- Safety catch for a camera gimbal that hangs under a drone's nose on four soft hollow dampers, one catch in each. If a damper tears, the gimbal must not fall.
- Datum: underside of the gimbal's plate, on the damper's axis, z up.
- Gimbal plate: 1.3 mm thick, with a 5.4 mm eye.
- Damper: silicone, 4.0 mm bore in both necks; lower end at z -1, upper end at z 9.1.
- Hull shelf: z 7.0 to 8.1, with a 5.4 mm eye.
- On top comes a 7 x 0.4 mm washer with a 1.7 mm hole and an M1.6 x 3 screw with a nylon patch against loosening, fitted from above.
- In normal flight nothing may touch: allow 0.5 mm of sway at the upper neck, and 1.2 mm of drop.
- Load: 6 N, if one catch takes the gimbal alone in a hard landing.
- 1.2 million a year.

The catch has to move with the gimbal and leave the damper soft, so it grips only the lower neck. There a plug 4.1 to 4.2 mm across is pressed into the 4.0 mm bore, and a 7 mm flange stops it under the damper.

Above the plate the pin tapers from 2.9 to 2.6 mm. That leaves over 0.6 mm all round in the upper neck, so sway stays free. It ends at z 10.6, which puts the washer 1.5 mm over the damper's head. If the silicone tears above the plate, the gimbal drops 2.5 mm before the 7 mm washer lands across the 5.4 mm eye. If the damper's 1 mm lip between plate and flange is lost too, it drops 3.5 mm at most.

At 1.2 million a year, a die casting in A380 gives flange, plug and pin in one shot. Only the M1.6 thread is cut afterwards. It leaves a ring of 3.3 mm² round it, so 6 N means about 2 MPa.

A slot runs across the flange's underside, 1 mm wide and 0.5 mm deep. Only soft silicone grips the plug, so with a round, smooth flange the pin could turn with the patched screw before that is tight. A flat key 0.9 mm thick, put into the slot from below, holds the pin while the screw is driven. The die casts the slot too.

The part in CadQuery (millimetres):

```python
"""Catch pin. Plugs a damper's lower neck and stands free in the upper one; its washer can't pass the eye, so the gimbal can't drop."""

import cadquery as cq

WALL = 1.1
TAP_DEPTH = 3
CEILING_Z = 85
PLATE_Z, PLATE_THICKNESS = 78, 1.3
DAMPER_NECK = 5.4
DAMPER_WALL = 0.6
DAMPER_HEAD = 1
CATCH_PIN_D, CATCH_WASHER, CATCH_TOP = 2.6, (7, 1.7, 0.4), CEILING_Z + WALL + DAMPER_HEAD + 1.5
KEY_SLOT = (1, 0.5)  # width at the mouth, depth

machined = True

flange, plug, r, top = CATCH_WASHER[0] / 2, DAMPER_NECK / 2 - DAMPER_WALL - 0.1, CATCH_PIN_D / 2, CATCH_TOP - PLATE_Z
pin = (
    cq.Workplane("XZ")
    .polyline([
        (0, -DAMPER_HEAD - 1), (flange, -DAMPER_HEAD - 1), (flange, -DAMPER_HEAD), (plug + 0.1, -DAMPER_HEAD), (plug + 0.04, PLATE_THICKNESS),
        (r + 0.15, PLATE_THICKNESS + 0.8), (r, top), (0, top),
    ])
    .close()
    .revolve(360, (0, 0), (0, 1))
)

mouth, (width, deep) = -DAMPER_HEAD - 1, KEY_SLOT
slot = (  # a flat key in this slot holds the pin while its screw is driven; the sides have draft
    cq.Workplane("YZ")
    .polyline([(-width / 2, mouth), (width / 2, mouth), (width / 2 - 0.02, mouth + deep), (0.02 - width / 2, mouth + deep)])
    .close()
    .extrude(flange + 1, both=True)
)
pin = pin.cut(slot)

if machined:
    for d, depth in ((1.6, TAP_DEPTH + 0.4), (1.25, TAP_DEPTH + 1.4)):
        pin = pin.cut(cq.Workplane("XY", origin=(0, 0, top)).circle(d / 2).extrude(-depth))

result = pin
```
